Each pole of a 63 A, 400 V transfer switch needs a housing that insulates its copper and survives 630 A arcs; 40,000 a year. Points are (mm ahead of the panel, mm above the line midway between the two shafts). The plate on its right stands into it, 1.2 mm deep in the chamber and over the bars, and 3.2 mm deep with pegs that keep the nuts under their screws. It fills 15 mm between this plate and a flat one, clamped by M6 bolts at (41.5, 39.5) and (41.5, −30.5) and M4 screws at (103, ±57.5); 16 mm hubs turn at (95, ±37) and carry the contact arms, whose braids run back to the source bars in arches that reach out to heights of ±59.7. Bars 12 x 2 follow (40, 88.7)–(40, 62)–(53.25, 62)–(53.25, 32), (78, −85)–(78, −62)–(53.25, −62)–(53.25, −32) and (16, −101)–(16, −4)–(71.5, −4)–(71.5, 7), with a 47 mm bridge at 73.5; M5 square nuts, 8 x 4, sit behind them at heights 82, −76 and −94. A 125 mm front cover snaps behind ledges at (98.5, ±53), a 26.6 mm high arc chamber slides in there, 8 mm lead channels cross at (18, 60) and (42, −56), and 6.8 mm fuses, 32 long, or resistors, 18 long, lie 11 mm off the source bars.

Arcs and live copper rule out a plastic that melts, so the housing is BMC, compression moulded. Everything opens toward one side: a tray with a 1.5 mm floor, parted on its open face and drafted 0.5°, needs no slides, and the bars are simply laid in.

The bars' slots are 2.5 mm wide at the mouth, 0.25 mm of play on each side, and narrow toward the floor. The bridge lies half sunk in a seat in the chamber's rear wall, with only 0.13 mm behind it, because the bridge places the fixed contacts. The seat is open in front: the moving contacts press the bridge back, and the load bar, to which it is brazed, keeps it from coming forward. Pockets 8.4 mm wide keep the 8 mm nuts from turning, with a deeper channel behind each for the screw's tip. The hubs pass the floor through bores of about 16.2 mm, chamfered to clear the radius at the hub's root.

A gap 27 mm high in the floor admits the arc chamber. Ribs with a round trough hold the fuses or resistors for gluing. Coring pockets thin the solid areas, and two of them carry the leads.

The model, in CadQuery:

```python
"""Pole housing. x runs from the middle of its 15 mm to the open face at 7.5; y is 0 at the panel and negative ahead of it;
w, along z, is the height above the line midway between the shafts."""

from math import atan2, cos, degrees, radians, sin
import cadquery as cq

FRONT, BACK = -112.5, -5
DRAFT = 0.5
WALL = 2
ROOT = 0.5
SIDES = (1, -1)  # source I above, source II below
BAY = 15
WEB = 1.5
STACK_TOP = 89
BODY_W = 67.5
SHOULDER_W = 71.5
SHOULDER_Y = -68
RAMP_Y = -74  # the body widens from here to the shoulder
HOUSING_STEP, HOUSING_BOTTOM = -85.5, -101.5  # under the source II and load terminals
SHAFT_Y = -95
SHAFT_W = 37
SHAFTS = [(SHAFT_Y, s * SHAFT_W) for s in SIDES]
HUB_BORE = 16.3
HUB_CHAMFER = 0.5
TIE_BOLTS = [(-41.5, 39.5), (-41.5, -30.5)]
TIE_SCREWS = [(-103, s * 57.5) for s in SIDES]
LEAD_WAYS = [(-18, 60), (-42, -56)]  # channels for the sensing leads
LEDGE_Y, LEDGE_W = -98.5, 53  # the arc cover's barbs catch behind this ledge
BAR_THICK = 2
BAR_BEND = 2
UPPER_Y, LOWER_Y, LOAD_Y, CONTACT_Y, TAB_W = -40, -78, -16, -73.5, 62
LAP_Y, LAP, BRIDGE_W = CONTACT_Y + BAR_THICK, (-4, 7), 23.5  # the load bar feeds the contact bridge at its middle
LOAD_BAR = [(LOAD_Y, -101), (LOAD_Y, LAP[0]), (LAP_Y, LAP[0]), (LAP_Y, LAP[1])]
BAR_PLAY, BRIDGE_PLAY = 0.25, 0.13  # on each side of a bar, and behind the bridge, at the mouths of the drafted slots
CHAMBER_REAR, CHAMBER_STEP = -52, 34  # the bay behind the arms
BAR_LEG_Y, BAR_LEG_W = CHAMBER_REAR - BAR_PLAY - BAR_THICK / 2, CHAMBER_STEP - 2  # each source bar runs down its rear wall to take the braids, and ends in a slot
UPPER_BAR = [(UPPER_Y, STACK_TOP - 0.3), (UPPER_Y, TAB_W), (BAR_LEG_Y, TAB_W), (BAR_LEG_Y, BAR_LEG_W)]
LOWER_BAR = [(LOWER_Y, -85), (LOWER_Y, -TAB_W), (BAR_LEG_Y, -TAB_W), (BAR_LEG_Y, -BAR_LEG_W)]
TERMINALS = [(UPPER_Y, 82), (LOWER_Y, -76), (LOAD_Y, -94)]
NUT_SQUARE, NUT_HIGH = 8, 4  # DIN 557 M5
TIP_POCKET = 9.5
UPPER_TAP_W = 70
LOWER_TAP_Y = -64.5
TAP_D, TAP_FUSE, TAP_RESISTOR = 6.8, 32, 18  # a fuse on phase A and a resistor on B and C guard each lead at its bar
TAP_REACH = 11
TAP_DROP = 3.5
ARC_COVER_W = 62.5
HOLDER_W = 12
GUARD = 1.3
CHUTE_W, CHUTE_REAR = HOLDER_W + GUARD + 0.2, CONTACT_Y - BAR_THICK / 2  # the arc chamber slides in between the edges of a gap in the floor
BLADE_ROOM = 2.5
INSIDE = FRONT + WALL
DEEP_DRAFT = 1


def polar(centre, radius, angle):
    return centre[0] + radius * cos(radians(angle)), centre[1] + radius * sin(radians(angle))


def heading(a, b):
    return degrees(atan2(b[1] - a[1], b[0] - a[0]))


def outline(*corners):
    """A polygon; a third number rounds that corner."""
    points = [c[:2] for c in corners]
    if sum(a[0] * b[1] - a[1] * b[0] for a, b in zip(points, points[1:] + points[:1])) < 0:
        points.reverse()
    s = cq.Sketch().face(cq.Wire.makePolygon([cq.Vector(*p) for p in points], close=True))
    for a, b, radius in (c for c in corners if len(c) == 3):
        s = s.reset().vertices(cq.selectors.NearestToPointSelector((a, b, 0))).fillet(radius)
    return s.reset()


def oblong(a0, a1, b0, b1, radius=0, grow=0):
    wide, high = abs(a1 - a0) + 2 * grow, abs(b1 - b0) + 2 * grow
    s = cq.Sketch().push([((a0 + a1) / 2, (b0 + b1) / 2)]).rect(wide, high).reset()
    return s.vertices().fillet(radius).reset() if radius else s


def discs(diameter, *centres):
    return cq.Sketch().push(centres).circle(diameter / 2).reset()


def bent(path, thick, radius):
    """The section of a strip that is bent along a centre line, with this inner radius."""
    ways = [heading(a, b) for a, b in zip(path, path[1:])]
    edges = {1: [], -1: []}
    for point, before, after in zip(path, ways[:1] + ways, ways + ways[-1:]):
        turn = (after - before + 180) % 360 - 180
        for side, edge in edges.items():
            corner = polar(point, thick / 2 / cos(radians(turn / 2)), before + turn / 2 + side * 90)
            edge.append((*corner, radius + thick * (side * turn < 0)) if turn else corner)
    return outline(*edges[1], *reversed(edges[-1]))


def extrude_x(sketch, x0, x1, taper=0):
    """The sketch is in (y, w); with a taper it narrows from the start."""
    return cq.Workplane("YZ", origin=(x0, 0, 0)).placeSketch(sketch).extrude(x1 - x0, taper=taper)


HOUSING_CORING = [  # the sensing leads run in the last two pockets
    [(-68, 0), (-50, 0), (-50, 29), (-68, 29)], [(-68, -8), (-50, -8), (-50, -29), (-68, -29)],
    [(-47, 0), (-8, 0), (-8, 25), (-47, 25)], [(-47, -8), (-20, -8), (-20, -22), (-47, -22)],
    [(-28, 77), (-8, 77), (-8, 86), (-28, 86)], [(-12, -3), (-8, -3), (-8, -86), (-12, -86)],
    [(-35, 28), (-8, 28), (-8, 74), (-35, 74)], [(-49, -66), (-49, -43), (-33, -38), (-33, -25), (-20, -25), (-20, -83), (-66.8, -83), (-66.8, -66)],
]
BEND_RELIEF = [(CONTACT_Y, 0), (LAP_Y, 0), (LAP_Y + BAR_BEND, LAP[0] - BAR_THICK / 2), (CONTACT_Y, LAP[0] - BAR_THICK / 2)]  # a blunt land between the bridge and the load bar's bend
TAP_PLACES = [
    cq.Location((0, UPPER_Y, UPPER_TAP_W)),
    cq.Location((0, LOWER_TAP_Y, -TAB_W)) * cq.Location((0, 0, 0), (0, 1, 0), 180) * cq.Location((0, 0, 0), (1, 0, 0), 90),
]


def tap_saddle(side):
    """A rib on the housing's floor, in which a tap's fuse or resistor is glued."""
    radius, middle = TAP_D / 2, -TAP_DROP - TAP_RESISTOR / 2 - WALL
    rib = extrude_x(oblong(TAP_REACH - radius, TAP_REACH + radius, middle - WALL, middle + WALL, ROOT), side * (WEB - BAY / 2), side * (1 - radius), DEEP_DRAFT)
    return rib.cut(cq.Workplane("XY").center(0, TAP_REACH).circle(TAP_D / 2 + 0.05).extrude(-TAP_FUSE))


face, floor, back = BAY / 2, WEB - BAY / 2, -BAY / 2

# the body, with the rear column that the other blocks run into
core = BACK - 5
p = extrude_x(oblong(INSIDE, core, -BODY_W, BODY_W), face, back, DRAFT)
ramp_start = (2 * RAMP_Y - SHOULDER_Y, 2 * BODY_W - SHOULDER_W)  # the ramp's line, carried on into the body
for block in (
    outline((LOAD_Y, STACK_TOP), (BACK, STACK_TOP, 1), (BACK, HOUSING_BOTTOM, 1), (LOAD_Y, HOUSING_BOTTOM)),
    oblong(UPPER_Y, core, 0, STACK_TOP),
    oblong(LOWER_Y, core, HOUSING_STEP, 0),
    outline(ramp_start, (SHOULDER_Y, SHOULDER_W), (core, SHOULDER_W), (core, 0), (ramp_start[0], 0)),
    *(outline((FRONT, s * BODY_W, 1), (LEDGE_Y, s * BODY_W), (LEDGE_Y, s * ARC_COVER_W), (FRONT, s * ARC_COVER_W)) for s in SIDES),
):
    p = p.union(extrude_x(block, face, back, DRAFT))

# the chamber, and the bays behind the arms
p = p.cut(extrude_x(oblong(FRONT, CONTACT_Y, -LEDGE_W, LEDGE_W), face, floor, DRAFT))
for s in SIDES:
    bay = outline((LEDGE_Y, s * 62.5), (CHAMBER_REAR, s * 62.5, 5), (CHAMBER_REAR, s * CHAMBER_STEP), (-68, s * CHAMBER_STEP, 3),
                  (2 * CONTACT_Y + 68, s * (2 * 28 - CHAMBER_STEP)), (LEDGE_Y, s * (2 * 28 - CHAMBER_STEP)))
    p = p.cut(extrude_x(bay, face, floor, DRAFT))

for (y, w), *path, end in (UPPER_BAR, LOWER_BAR, LOAD_BAR):
    run = [(y, w * 1.05), *path, polar(end, 0.3, heading(path[-1], end))]
    p = p.cut(extrude_x(bent(run, BAR_THICK + 2 * BAR_PLAY, BAR_BEND - BAR_PLAY), face, floor, DRAFT))
p = p.cut(extrude_x(oblong(CONTACT_Y, CONTACT_Y, 0.8 - BRIDGE_W, BRIDGE_W - 0.8, grow=BAR_THICK / 2 + BRIDGE_PLAY), face, floor, DRAFT))
p = p.cut(extrude_x(outline(*BEND_RELIEF), face, floor, DRAFT))
for y, w in TERMINALS:  # pockets for the nut and the screw's tip
    p = p.cut(extrude_x(oblong(y, y + NUT_HIGH + 1.3, w - 4.2, w + 4.2), face, -NUT_SQUARE / 2, DRAFT))
    p = p.cut(extrude_x(oblong(y, y + TIP_POCKET, w - 2.8, w + 2.8), face, -2.8, DRAFT))
for pocket in HOUSING_CORING:
    core_pin = extrude_x(outline(*[(y, w, 1.5) for y, w in pocket]), face, floor, DRAFT)
    p = p.cut(core_pin.faces("<X").edges().fillet(2 * ROOT))
for window in ((UPPER_Y, -34, UPPER_TAP_W - 2, UPPER_TAP_W + 2), (LOWER_TAP_Y - 2, LOWER_TAP_Y + 2, -TAB_W, -68)):  # the sensing leads reach the source bars here
    p = p.cut(extrude_x(oblong(*window), face, -2, DRAFT))
p = p.cut(extrude_x(oblong(FRONT, INSIDE + BLADE_ROOM, ARC_COVER_W - WALL, ARC_COVER_W - 0.2, ROOT), face, -ROOT, DRAFT))
p = p.cut(extrude_x(oblong(FRONT, CHUTE_REAR, -CHUTE_W, CHUTE_W, 2 * ROOT), floor, back))
for side, place in zip(SIDES, TAP_PLACES):
    p = p.union(cq.Workplane(obj=tap_saddle(side).val().moved(place)))

# the holes that run through the whole stack
for diameter, centres in ((HUB_BORE + 0.2, SHAFTS), (6.6, TIE_BOLTS), (4.5, TIE_SCREWS), (8, LEAD_WAYS)):
    p = p.cut(extrude_x(discs(diameter, *centres), face, back, DRAFT))
p = p.cut(extrude_x(discs(HUB_BORE + 0.2 + 2 * HUB_CHAMFER, *SHAFTS), floor, floor - 2 * HUB_CHAMFER, 45))

result = p
```
